Round stems, 20 mm in diameter, stand upright beside the rails of a gripper frame. Each is gripped by a split clamp; you have the half that lies between stem and rail.

Take the stem's axis as datum. The rail's face is 16.5 mm away and 25 mm high. A groove with a 5.2 mm opening runs along its middle, square to the stem. Two M5 screws come from the other half, 15 mm to each side of the stem at mid-height, and go on into nuts in the groove, whose tops lie 1.5 mm below the rail's face.

The stem may be pushed with 100 N in any direction, 128 mm above the clamp's middle. When the screws are eased to change a stem, the clamp must stay square to the rail by itself. Keep within the rail's height.

Five per frame makes 1,500 a year.

At 1,500 a year a die pays, and the half bore, back and corners all run along the stem. So the seat is sawn from a 6063-T6 extrusion, and only its back and its two holes are machined.

To stay square with loose screws it needs a key in the groove. The section is extruded 1.2 mm deeper than the 16.5 mm to the rail. The back is then milled down above and below, which leaves a tongue 5 mm wide across the full 42 mm. It ends 0.3 mm short of the nuts, so the back can seat on the rail. With 0.2 mm of play in the groove, it can tilt by only 0.2 mm over that length. The 5.5 mm screw holes interrupt the tongue, but its ends, which do the work, remain.

The seat is 21 mm high, inside the rail's 25 mm. Behind the stem 6.5 mm of metal is left. The front stands 0.5 mm back from the stem's axis, so the screws squeeze the stem before the halves can meet.

CAD program (CadQuery, mm):

```python
"""Stem seat."""

import cadquery as cq

RAIL = 25
SIDE_X = 172
CLEAR = {2: 2.4, 3: 3.4, 4: 4.5, 5: 5.5}
STEM_X = 143
STEM_OFF = SIDE_X - RAIL / 2 - STEM_X
SHANK_D = 20
SEAT_W, SEAT_H, SEAT_GAP, SEAT_SCREW_Y = 42, 21, 0.5, 15
TONGUE_W, TONGUE_H = 5, 1.2  # keeps the seat square in the rail's groove


def stem_half(depth, corner, height):
    """One half of the split stem clamp, on the +x side of the stem."""
    return (
        cq.Workplane("XY", origin=(SEAT_GAP, 0, 0))
        .box(depth - SEAT_GAP, SEAT_W, height, centered=(False, True, True))
        .edges("|Z and >X")
        .fillet(corner)
        .cut(cq.Workplane("XY").cylinder(height, SHANK_D / 2))
        .edges("|Z and <X")
        .fillet(0.5)
    )


tongue_sides = (
    cq.Workplane("XY")
    .pushPoints([(STEM_OFF, 0, side * (TONGUE_W + SEAT_H) / 2) for side in (-1, 1)])
    .box(TONGUE_H, SEAT_W, SEAT_H, centered=(False, True, True))
)

seat = (
    stem_half(STEM_OFF + TONGUE_H, 0.5, SEAT_H)
    .cut(tongue_sides)  # the tongue stays
    .faces(">X")
    .workplane(origin=(0, 0, 0))
    .pushPoints([(y, 0) for y in (-SEAT_SCREW_Y, SEAT_SCREW_Y)])
    .hole(CLEAR[5])
)

result = seat
```
